A test rig stands on four legs. This is the leg for its two rear corners, left and right. Heights count from the leg's lower end.

- At 815 mm lies the underside of the table plate. An M12 screw comes down through it on the leg's axis and reaches 28 mm into the leg.
- From below, the M12 stud of a levelling foot enters 28 mm on the same axis.
- A side rail meets the leg at 695 mm, pointing forward. A rear rail meets it at 210 mm, at right angles to the first: to the right of one leg, to the left of the other.
- Rails are 45 mm square, with an M12 thread in the middle of each end.
- The rig weighs 195 kg. While it is levelled, one leg may carry half of that, about 1 kN. Test forces don't reach the stand.
- Users clamp ducts and guards to the leg at any height, without drilling.
- Dry laboratory; 20 a year.

Clamping at any height calls for slots, so I take 45 mm system profile in 6063 with 10 mm slots, which also matches the rails. It is sawn to 815 mm. Its core is tapped M12 at both ends, 34 mm deep, which leaves 6 mm beyond the screw and the stud.

Each rail is held by a screw through the leg, in a 13.5 mm hole. The slots are 12.5 mm deep, so I sink the 20 mm head recess to 13 mm. The head then bears on the solid core and not on the slot's lips, which would bend.

The side rail always points forward, so its hole is sunk from one face only. The rear rail leaves to the left or to the right, so that hole is sunk from both faces. One drilled leg thus serves both corners. 19 mm of material remains between the two recesses, and the rail's end covers the unused one.

The part in CadQuery (millimetres):

```python
"""Rear leg."""

import cadquery as cq

CORE = {2.5: 2.05, 4: 3.3, 5: 4.2, 6: 5, 8: 6.8, 12: 10.2, 14: 12, 16: 14}  # tap drills
CLEAR = {4: 4.5, 5: 5.5, 6: 6.6, 8: 9, 12: 13.5}
COUNTERBORE = {4: 8, 5: 10, 6: 11, 12: 20}
TOP = 900  # working height
PLATE_T = 35
LEG = 45
LEG_Z = 50
LEG_SCREW_SINK = 13
LEG_L = TOP - PLATE_T - LEG_Z
SIDE_RAIL_Z, REAR_RAIL_Z = 695, 210
PROFILE_R = 3
PROFILE_LIP = 6
PROFILE_THREAD = 34
PROFILE_SLOT = [(5, -1), (5, PROFILE_LIP), (10.25, PROFILE_LIP), (10.25, 8), (5.5, 12.5)]  # half a slot 10: across, deep


def profile(length):
    """Aluminium system profile 45 x 45 with 10 mm slots."""
    points = [(LEG / 2 - deep, across) for across, deep in PROFILE_SLOT]
    points += [(x, -y) for x, y in reversed(points)]
    slot = cq.Workplane("XY").polyline(points).close().extrude(length)
    voids = (  # corner voids
        cq.Workplane("XY")
        .rarray(LEG - 11, LEG - 11, 2, 2)
        .rect(5, 5)
        .extrude(length)
        .edges("|Z")
        .fillet(1)
    )
    bar = (
        cq.Workplane("XY")
        .box(LEG, LEG, length, centered=(True, True, False))
        .edges("|Z")
        .fillet(PROFILE_R)
    )
    for turn in (0, 90, 180, 270):
        bar = bar.cut(slot.rotate((0, 0, 0), (0, 0, 1), turn))
    core = cq.Workplane("XY").circle(CORE[12] / 2).extrude(length)
    return bar.cut(voids).cut(core)


def tapped_profile(length):
    bar = profile(length)
    for z, depth in ((0, PROFILE_THREAD), (length, -PROFILE_THREAD)):
        bar = bar.cut(cq.Workplane("XY", origin=(0, 0, z)).circle(6).extrude(depth))
    return bar


def make_front_leg():
    return (
        tapped_profile(LEG_L)
        .copyWorkplane(cq.Workplane("XZ", origin=(0, -LEG / 2, 0)))
        .pushPoints([(0, SIDE_RAIL_Z)])
        .cboreHole(CLEAR[12], COUNTERBORE[12], LEG_SCREW_SINK)
    )


leg = make_front_leg()
for side in (1, -1):  # sunk on both sides, so that it serves left and right
    face = cq.Plane(origin=(side * LEG / 2, 0, REAR_RAIL_Z), xDir=(0, 1, 0), normal=(side, 0, 0))
    leg = (
        leg.copyWorkplane(cq.Workplane(face))
        .pushPoints([(0, 0)])
        .cboreHole(CLEAR[12], COUNTERBORE[12], LEG_SCREW_SINK)
    )

result = leg
```
